Turning a hand crank raises the head of a bag sealer on two steel Tr20x4 screws. This part runs on one screw and lifts one side of the head.

- Screw: upright. Its axis is the datum.
- Carriage plate: a flat steel face 15 mm from the axis, 64 mm wide and 10 mm thick. It has two through threads M6, 22 mm either side of the axis, for the M6 x 30 cap screws that the carriage's slides use too.
- A grease nipple sits in the plate midway between those threads.
- Room in the column: 27 mm from the axis on the side away from the plate, 49 mm to front and rear.
- Load: 790 N while lifting, with the slides' friction, and 7 kN if somebody forces the crank against an end stop.
- Two or three height changes a shift, up to 155 turns each, greased monthly.
- 1,200 a year.

This nut slides under load on a steel thread, so it is bronze CuSn12, milled from bar and tapped Tr20x4. A block of 32 x 64 x 36 mm gives it a flat back for the carriage plate.

- The 36 mm height holds nine turns of thread, about 9 x π x 18 x 2 = 1,018 mm² of flank. Lifting with 790 N presses it with 0.8 N/mm², and a forced stop with 6.9.
- The height also resists tipping. With 7 kN acting 15 mm from the plate and the screws 18 mm from the nut's edge, each M6 screw pulls 7,000 x 15 / 18 / 2 = 2.9 kN.
- The screws grip 21 mm of bronze, which puts 9 mm of an M6 x 30 into the plate. Their heads sink into 11 mm counterbores.
- A 3 mm hole leads from the back to the thread and carries grease from the nipple.

CAD program (build123d, mm):

```python
"""Lift nut."""

from build123d import *

SIDES = (-1, 1)
CLEAR = {3: 3.4, 4: 4.5, 5: 5.5, 6: 6.6, 8: 9}  # ISO 273 clearance holes
CHAIN_PITCH = 9.525
BASE_L = 750
SIDE_W = 80
SIDE_X = (BASE_L - SIDE_W) / 2
COLUMN_X = SIDE_X
COLUMN_W = 52
COLUMN_IN = COLUMN_X - COLUMN_W / 2
LIFT_SPAN = 69.5  # between the screws, in chain pitches
SCREW_X = LIFT_SPAN * CHAIN_PITCH / 2
SCREW_D = 20
WEB_W = 64
WEB_T = 10
WEB_X = COLUMN_IN - 3
LIFT_NUT_L = 32
LIFT_NUT_H = 36
GREASE_WAY = 3
WEB_SCREWS, WEB_GRIP, WEB_COUNTERBORE = 44, 21, 11
LEFT = (0, -90, 0)
HANG = (Align.CENTER, Align.CENTER, Align.MAX)


def drill(way, places, d, depth):
    """Holes into a face that looks that way."""
    with Locations(*[Location(p, way) for p in places]):
        Cylinder(d / 2, depth, align=HANG, mode=Mode.SUBTRACT)


def web_screw_holes(d):
    """Two counterbored M6 holes toward the carriage web, in a piece round the lift screw."""
    back = WEB_X + WEB_T - SCREW_X
    drill(LEFT, [(back, s * WEB_SCREWS / 2, 0) for s in SIDES], d, WEB_GRIP)
    drill(LEFT, [(back + WEB_GRIP, s * WEB_SCREWS / 2, 0) for s in SIDES], WEB_COUNTERBORE, COLUMN_W)


back = WEB_X + WEB_T - SCREW_X
with BuildPart() as nut:
    with Locations((back, 0, 0)):
        Box(LIFT_NUT_L, WEB_W, LIFT_NUT_H, align=(Align.MIN, Align.CENTER, Align.CENTER))
    Hole(SCREW_D / 2)  # Tr20x4
    web_screw_holes(CLEAR[6])
    drill(LEFT, [(back, 0, 0)], GREASE_WAY, -back)

result = nut.part
```
